Frame of an air-cooled 2.2 kW router spindle, 3,000 a year, for dusty 35 °C shops. It carries the stator and bearing seats and sheds 350 W to fan air kept off the winding. Stations are mm from its rear face.

- Carriage plate, 46.5 below the axis: M6 at 38, 88, 138, 20 either side; 5 mm dowels on centre at 38, 138.
- Steel stator: 72.08x100, from 42; 4x1 keyway facing the plate; 0.88 N m. End turns, 64 across, start at 19.
- Bearing seats: 71.97x8 spigots. Rear: four M4 on an 82 circle at 45°. Front, at 176: four M5, 30x79 high; 417 N sideways, 200 N endways.
- Fan cover, behind: four M4, 30x79, blowing into the corners.
- Connector on top: two M3 at 26.5, 30 apart; earth M4 at 32, 5.5 right (from behind); 10 mm lead grommet, 6 mm wall, at 23.

The frame has to hold the spindle together and also cool it. I extrude it in 6063-T6: the air ducts come free with the section, and 3,000 x 0.176 = 528 m a year pays for the die. The 82 x 93 section leaves four corners round the stator. Each holds a finned duct of about 190 mm², with 3 mm of wall between air and bore.

The bore is 72, so the stator shrinks in with 0.08 of interference, against a 0.5 mm shoulder. Aluminium outgrows steel, and the grip is gone after 0.08 / (72 x 0.000011) = 101 K. An M4 hole at 92 therefore takes a dog-point screw into the keyway.

The M6 threads stop at 11 mm, because their drilled holes then leave only 1.3 mm to the bore. The end turns clear the bore by 4 mm, so a pocket 4.5 mm deep lets the leads past and leaves the grommet its 6 mm wall.

CAD program (build123d, mm):

```python
"""Body, stood on its rear face: Z is the station along the axis, Y is up as the brief has it, away from the carriage plate, and -X is right from behind."""

import math
from build123d import *

WIDTH, HEIGHT, LENGTH, CORNER = 82, 93, 176, 2.5
CHANNEL, CHANNEL_DEEP = 33, 1
BORE, BORE_EDGE, BORE_LEAD, SKIN = 72, 0.5, 1.2, 2.5  # stator seat, its lead-in and the outer wall
STOP_BORE, STOP_LONG, STOP_RELIEF = 71, 2, 0.4  # the shoulder that the stator is shrunk in against
DUCT_FROM, DUCT_CORE, FIN, FIN_TO = (52, 36), 78, 2.5, 50.5  # four finned corner ducts
END_HOLES = (30, 79)  # screws of fan cover and front seat
REAR_CIRCLE, BOSS = 82, 9  # screws of the rear seat
FOOT_HOLES, FOOT_ROWS = (50, 3), 40  # M6 mounting holes underneath: pitch and count
DOWEL, DOWEL_DEEP = 5, 6  # two H7 holes in the milled mounting face, in line with the axis
LEAD_AT, LEAD_HOLE, LEAD_WALL = 23, 10, 6  # under the connector
POCKET_AT, POCKET_LONG, POCKET_FLAT, POCKET_D = 11, 18, 8, 20  # in the bore: it takes the leads round the end turns to their hole
EARTH_AT, EARTH_OFF, EARTH_TAP = 32, -5.5, (3.3, 7.5, 8.7)  # blind M4 under the connector
TAPS = {3: (2.5, 7, 8.5), 4: (3.3, 13, 16), 5: (4.2, 15, 18), 6: (5, 11, 13.5)}  # drill, thread depth, hole depth
CORE_AT = 42
STACK = 100
DOG_AT = CORE_AT + STACK / 2
PLUG_SCREW_AT = 26.5
PLUG_SCREWS = 30


def turned(profile, mode=Mode.ADD):
    """Revolves a list of (diameter, z) about Z."""
    return revolve(Face(Wire.make_polygon([(d / 2, 0, z) for d, z in profile])), Axis.Z, mode=mode)


def blind_hole(d, deep, mouth=None, mouth_deep=0):
    """A drilled hole down from z = 0, with the drill's point and a wider mouth."""
    return [(0, 0), (mouth or d, 0), *([(mouth, -mouth_deep), (d, -mouth_deep)] if mouth else []), (d, -deep), (0, -deep - 0.18 * d)]


def tapped(size, places, tap=None):
    drill, threaded, deep = tap or TAPS[size]
    hole = turned(blind_hole(drill, deep, size, threaded), Mode.PRIVATE)
    with Locations(*places):
        add(hole, mode=Mode.SUBTRACT)


def end_holes():
    return GridLocations(*END_HOLES, 2, 2).local_locations


def diagonals(circle):
    return PolarLocations(circle / 2, 4, 45).local_locations


def body_section(bore, stock=0):
    with BuildSketch() as ducts:
        RectangleRounded(WIDTH - 2 * SKIN, HEIGHT - 2 * SKIN, 1.5)
        Circle(DUCT_CORE / 2, mode=Mode.SUBTRACT)
        Rectangle(DUCT_FROM[0], HEIGHT, mode=Mode.SUBTRACT)
        Rectangle(WIDTH, DUCT_FROM[1], mode=Mode.SUBTRACT)
        with Locations(*diagonals(REAR_CIRCLE)):
            Circle(BOSS / 2 + 1, mode=Mode.SUBTRACT)
            SlotCenterPoint((0, 0), (FIN_TO - REAR_CIRCLE / 2 - FIN / 2, 0), FIN, mode=Mode.SUBTRACT)
        fillet([v for v in ducts.vertices() if math.hypot(v.X, v.Y) < FIN_TO - FIN or abs(v.X) < DUCT_FROM[0] / 2 + 0.1], 0.8)
    with BuildSketch() as section:
        RectangleRounded(WIDTH, HEIGHT, CORNER)
        with PolarLocations(WIDTH / 2, 2):
            Trapezoid(CHANNEL + 2 * CHANNEL_DEEP, 2 * CHANNEL_DEEP, 45, rotation=90, mode=Mode.SUBTRACT)
        if stock:  # on the mounting face
            with Locations((0, -HEIGHT / 2)):
                Rectangle(WIDTH - 2 * CORNER, 2 * stock)
        Circle(bore / 2, mode=Mode.SUBTRACT)
        add(ducts.sketch, mode=Mode.SUBTRACT)
    return section.sketch


FOOT = [(side * FOOT_ROWS / 2, LENGTH / 2 + (k - 1) * FOOT_HOLES[0]) for side in (-1, 1) for k in range(FOOT_HOLES[1])]
TOP = [(-PLUG_SCREWS / 2, PLUG_SCREW_AT), (PLUG_SCREWS / 2, PLUG_SCREW_AT)]
POCKET_UP = HEIGHT / 2 - LEAD_WALL - POCKET_D / 2
DOWELS = [(0, FOOT[0][1]), (0, FOOT[-1][1])]
BORE_MOUTH = [(BORE + 2 * BORE_EDGE, 0), (BORE, BORE_LEAD)]
STATOR_SEAT = [*[(d, LENGTH - z) for d, z in BORE_MOUTH], (BORE, CORE_AT + 3), (BORE + 2 * STOP_RELIEF, CORE_AT + 1.5), (BORE + 2 * STOP_RELIEF, CORE_AT),
               (STOP_BORE, CORE_AT), (STOP_BORE, CORE_AT - STOP_LONG), (BORE, CORE_AT - 3 * STOP_LONG)]

section = body_section(STOP_BORE - 1)
with BuildPart() as body:
    extrude(section, LENGTH)
    turned([(0, LENGTH), *STATOR_SEAT, *BORE_MOUTH[::-1], (0, 0)], Mode.SUBTRACT)
    tapped(5, [Pos(Z=LENGTH) * at for at in end_holes()])
    tapped(4, [Rot(180, 0, 0) * at for at in end_holes() + diagonals(REAR_CIRCLE)])
    tapped(6, [Pos(x, -HEIGHT / 2, z) * Rot(90, 0, 0) for x, z in FOOT])
    tapped(3, [Pos(x, HEIGHT / 2, z) * Rot(-90, 0, 0) for x, z in TOP])
    tapped(4, [Pos(EARTH_OFF, HEIGHT / 2, EARTH_AT) * Rot(-90, 0, 0)], EARTH_TAP)
    with BuildSketch(Plane.XY.offset(POCKET_AT)), Locations((0, POCKET_UP)):
        SlotCenterToCenter(POCKET_FLAT, POCKET_D)
    extrude(amount=POCKET_LONG, mode=Mode.SUBTRACT)
    with Locations(Pos(0, HEIGHT / 2, LEAD_AT) * Rot(-90, 0, 0)):
        Hole(LEAD_HOLE / 2, HEIGHT / 2)
    with Locations(Pos(0, -HEIGHT / 2, DOG_AT) * Rot(90, 0, 0)):
        Hole(2, HEIGHT / 2)  # M4
    dowel = turned(blind_hole(DOWEL - 0.2, DOWEL_DEEP + 1, DOWEL, DOWEL_DEEP), Mode.PRIVATE)
    with Locations(*[Pos(x, -HEIGHT / 2, z) * Rot(90, 0, 0) for x, z in DOWELS]):
        add(dowel, mode=Mode.SUBTRACT)

result = body.part
```
